- Front of a prosthetic shin; comes off for access to the electronics.
- All sizes in mm from the shin's axis: x to the back, y to the inner side, z above the sole.
- Side covers: their front edges run through (x, y) = (-19.5, ±11.5) at z 217, (-22, ±35.5) at z 343 and (-37, ±26) at z 402. At z 235, 322 and 366 each has a tongue, 8 wide, that reaches 3 under this part and must be held down.
- Frame: two 10 mm round seats facing forward at x = -18.5, y = 0, z = 266 and 290, each tapped M3.
- Control case: reaches forward to x = -47 within y = ±10, from z 355 to 389. A beeper in it must be heard; its port faces forward at y = -14, z 368.
- Battery case above: starts at z 406.6.
- Knee cap: overlaps the top edge from outside, down to z 400.5.
- Shin knocks, rain, sun.
- 1,500 a year.

The plate runs from z 217 to 405, just under the battery case, and bulges forward to about x = -53 to clear the control case. It is moulded in ASA, which stands sun and rain, with a 2.4 mm wall.

Two screws hold it. Each stands in a hollow boss, 9 mm across at its foot, that reaches back to the frame's seat. The head lies deep in a 6.2 mm well on a 3 mm floor, so nothing catches on trousers, and a knock low on the shin goes through the bosses into the frame.

The long edges need no screws: they lie over the side covers' tongues and hold those down. They end 0.6 mm short of the seam line and are relieved where the tongues' roots pass. Three 3 mm holes at z 362 to 374, on the inner half, let the beeper out. Its port is on the outer half, so the sound reaches them across the front of the control case, where about 1.5 to 3 mm is open at that height.

The model, in CadQuery:

```python
"""Shin plate."""

import math
import cadquery as cq

DRAFT = 1
SLOPE = math.tan(math.radians(DRAFT))
FRONT_X = -31
SEAT_X = 18.5
SOUND_HOLE_D = 3
SOUND_HOLES_Y = 12
SOUND_HOLES_Z = (362, 368, 374)
SHIN = [(217, -22.5, -19.5, 11.5, 5.8, 9, 21, 1.7, 23, 9, 25.5), (230, -25, -21.5, 13, 6.3, 13, 22, 1.8, 30.5, 11, 33), (245, -28.5, -22.5, 17, 6.4, 15, 24.5, 1.8, 32, 12, 35),
        (257, -31, -23.5, 20, 6.2, 15, 27, 1.6, 27.5, 14, 30), (275, -35, -24.5, 23.5, 5.8, 16, 30, 1.6, 30.5, 16, 33), (305, -41.5, -26, 28.5, 4.6, 13, 35.5, 2, 39, 17, 41.5),
        (320, -45, -25, 32, 3.8, 11, 38, 2.6, 47.5, 18, 51), (343, -49.5, -22, 35.5, 2.8, 9, 40, 3, 52, 19, 56.5), (360, -51.5, -27, 33.5, 3.4, 7, 40, 3, 47, 20, 51),
        (380, -53, -33, 30.5, 4, 5, 39, 2.4, 40, 23, 44), (402, -51, -37, 26, 4.4, 3, 38, 1.6, 32, 26, 36), (432, -48, -37, 24, 4.4, 2, 37, 1.2, 26, 29, 30)]
COVER_WALL = 2.4
SEAM = 0.3
PLATE_TOP = 405
TONGUES = (235, 322, 366)
TONGUE_W = 8
SHIN_SCREWS = (266, 290)
COVER_BOSS = (9, 6.2, 3)
COVER_HOLE_D = 3.4


def even(rows, count):
    """Rows at even steps, on curves that pass through the given ones and never overshoot them."""
    steps = [math.hypot(b[0] - a[0], max(abs(v - u) for u, v in zip(a[1:5], b[1:5]))) for a, b in zip(rows, rows[1:])]
    rates = [[(v - u) / h for u, v in zip(a, b)] for a, b, h in zip(rows, rows[1:], steps)]
    slopes = [rates[0], *([2 * p * q / (p + q) if p * q > 0 else 0 for p, q in zip(a, b)] for a, b in zip(rates, rates[1:])), rates[-1]]
    out = []
    for i in range(count):
        s, k = i * sum(steps) / (count - 1), 0
        while k < len(steps) - 1 and s > steps[k]:
            s, k = s - steps[k], k + 1
        t, h = s / steps[k], steps[k]
        out.append([(1 + 2 * t) * (1 - t) ** 2 * a + t * (1 - t) ** 2 * h * p + t * t * (3 - 2 * t) * b + t * t * (t - 1) * h * q for a, b, p, q in zip(rows[k], rows[k + 1], slopes[k], slopes[k + 1])])
    return out


def between(rows, z):
    """The row at a height that lies between two of the given ones."""
    k = next(i for i, row in enumerate(rows) if row[0] > z)
    return [a + (b - a) * (z - rows[k - 1][0]) / (rows[k][0] - rows[k - 1][0]) for a, b in zip(rows[k - 1], rows[k])]


def sunk(z, point, depth):
    """A point of a cover's section at height z, moved so far toward the shin's axis."""
    x, y = point
    scale = 1 - depth / math.hypot(x, y)
    return cq.Vector(x * scale, y * scale, z)


def strip(z, points, wall, sink=0):
    """A cover's section at height z: an arc through three points, and back one wall further in."""
    outer, inner = [sunk(z, point, sink) for point in points], [sunk(z, point, wall) for point in points]
    return cq.Wire.assembleEdges([
        cq.Edge.makeThreePointArc(*outer),
        cq.Edge.makeLine(outer[-1], inner[-1]),
        cq.Edge.makeThreePointArc(*inner[::-1]),
        cq.Edge.makeLine(inner[0], outer[0]),
    ])


def across(x, y, crown):
    """Three points of a front plate, which ends twice SEAM short of (x, y)."""
    r = math.hypot(x, y)
    angle = math.atan2(y, x) + 2 * SEAM / r
    edge_x, edge_y = r * math.cos(angle), r * math.sin(angle)
    return [(edge_x, -edge_y), (crown, 0), (edge_x, edge_y)]


def prism(corners, half=150):
    """A side view's outline, drawn out to both sides."""
    return cq.Workplane("XZ").polyline(corners).close().extrude(half, both=True)


def pin(diameter, root, tip):
    """A boss or hole of a moulding; the diameter holds at its tip, and it widens toward its root."""
    root, tip = cq.Vector(*root), cq.Vector(*tip)
    way = root - tip
    return cq.Solid.makeCone(diameter / 2, diameter / 2 + SLOPE * way.Length, way.Length, tip, way)


def shin_rows():
    """With one row under the covers' lower edge, so that they run out smoothly there."""
    rows = even(SHIN, 36)
    return [[2 * a - b for a, b in zip(*rows[:2])], *rows]


def shin_row(z):
    return between(even(SHIN, 200), z)


def shin_shell(wall, sink=0):
    return cq.Solid.makeLoft([strip(row[0], across(*row[2:4], row[1]), wall, sink) for row in shin_rows()])


def top(x):
    """The height of the plate's sloping upper edge."""
    return PLATE_TOP - SLOPE * (x - SHIN[-2][1])


plate = cq.Workplane(obj=shin_shell(COVER_WALL)).intersect(
    prism([(-100, SHIN[0][0]), (0, SHIN[0][0]), (0, top(0)), (-100, top(-100))])
)

for z in TONGUES:  # its edges are relieved for the roots of the side covers' tongues
    low, high = shin_row(z - TONGUE_W / 2 - 1), shin_row(z + TONGUE_W / 2 + 1)
    plate = plate.cut(prism([(low[2] - 0.1, low[0]), (0, low[0] - 1), (0, high[0] + 1), (high[2] - 0.1, high[0])]))

# each boss ends in the middle of the plate's wall
outside = shin_shell(COVER_WALL / 2, -12)
boss_d, well_d, floor = COVER_BOSS
for z in SHIN_SCREWS:
    foot, end = (-SEAT_X, 0, z), (shin_row(z)[1] - 2, 0, z)
    plate = plate.union(cq.Workplane(obj=pin(boss_d, end, foot)).cut(outside))
for z in SHIN_SCREWS:
    foot, seat, end = (-SEAT_X, 0, z), (-SEAT_X - floor, 0, z), (shin_row(z)[1] - 2, 0, z)
    plate = plate.cut(pin(well_d, end, seat)).cut(pin(COVER_HOLE_D, foot, seat))

for z in SOUND_HOLES_Z:
    plate = plate.cut(pin(SOUND_HOLE_D, (FRONT_X, SOUND_HOLES_Y, z), (shin_row(z)[1], SOUND_HOLES_Y, z)))

result = plate
```
